On top of a prosthetic shank's outer tube, one ring has to hold the rod wiper, carry the lower end of a rubber bellows and serve as the end stop. The datum is the tube's end face.

- The tube has an M36 x 1 outside thread over its last 4.5 mm, and a shoulder 6.5 mm down.
- The wiper, 20 x 26 x 4, stands on the end face. Its lip reaches 6 mm up and is 21.2 mm across there.
- The bellows has a 28.4 mm hole in a lip 1.2 mm thick, which lies 1.6 mm above the datum.
- A rubber bumper, 22 mm inside and 30 outside, must land at +5. It brings up to 900 N.
- A hose passes outside; stay within 48 mm diameter.
- It is tightened by hand, in rain and grit.
- 400 a year.

The bumper's 900 N should not hang on a fine thread. The ring therefore has an inner face that seats on the tube's end, and the M36 x 1 thread only holds it down. An undercut above the thread lets that face come home.

The wiper sits in a 26 mm recess, 4 mm deep, under a 1 mm lip with a 23 mm bore that clears the wiper's own lip. Outside, a 28.4 mm neck 2 mm high and a 30 mm bead hold the bellows. The wall between recess and neck is 1.2 mm thick, and the stop loads it with 900 / 102 = 9 MPa. The bead's top, 5 mm above the tube, is the landing face.

It is turned and threaded on the bar from 7075, then anodised. Sixty shallow flutes, plunged on the mill round the 43 mm rim, give fingers a grip.

CAD program (build123d, mm):

```python
"""Gland ring. Knurled ring that holds the scraper in its neck; origin at its lower end."""

from build123d import *

EDGE = 0.5
TUBE_TOP = 217.5
GLAND_THREAD = 36
GLAND_UNDERCUT = (36.4, 1.5)
GLAND_D, GLAND_Z, GLAND_H, GLAND_BORE = 43, 211.5, 7.5, 23
GLAND_NECK, GLAND_BEAD = (28.4, 2), (30, 1.5)  # diameter, height: holds the bellows
KNURL_COUNT, KNURL_D, KNURL_DEPTH = 60, 1.5, 0.35
SCRAPER_D, SCRAPER_H = 26, 4  # rod wiper 20 x 26 x 4
BASE = (Align.CENTER, Align.CENTER, Align.MIN)


def section_of(points):
    """Half section of a turned piece, from (radius, z) points."""
    return Plane.XZ * Face(Wire.make_polygon([Vector(p) for p in points]))


r, seat, neck = GLAND_D / 2, TUBE_TOP - GLAND_Z, GLAND_H + GLAND_NECK[1]
with BuildPart() as gland:
    revolve(section_of([(GLAND_THREAD / 2, 0), (r - EDGE, 0), (r, EDGE), (r, GLAND_H - EDGE), (r - EDGE, GLAND_H), (GLAND_NECK[0] / 2, GLAND_H),
                        (GLAND_NECK[0] / 2, neck), (GLAND_BEAD[0] / 2, neck), (GLAND_BEAD[0] / 2, neck + GLAND_BEAD[1]),
                        (GLAND_BORE / 2, neck + GLAND_BEAD[1]), (GLAND_BORE / 2, seat + SCRAPER_H), (SCRAPER_D / 2, seat + SCRAPER_H), (SCRAPER_D / 2, seat),
                        (GLAND_UNDERCUT[0] / 2, seat), (GLAND_UNDERCUT[0] / 2, seat - GLAND_UNDERCUT[1]), (GLAND_THREAD / 2, seat - GLAND_UNDERCUT[1])]))
    with PolarLocations(r + KNURL_D / 2 - KNURL_DEPTH, KNURL_COUNT):
        Cylinder(KNURL_D / 2, GLAND_H, align=BASE, mode=Mode.SUBTRACT)

result = gland.part
```
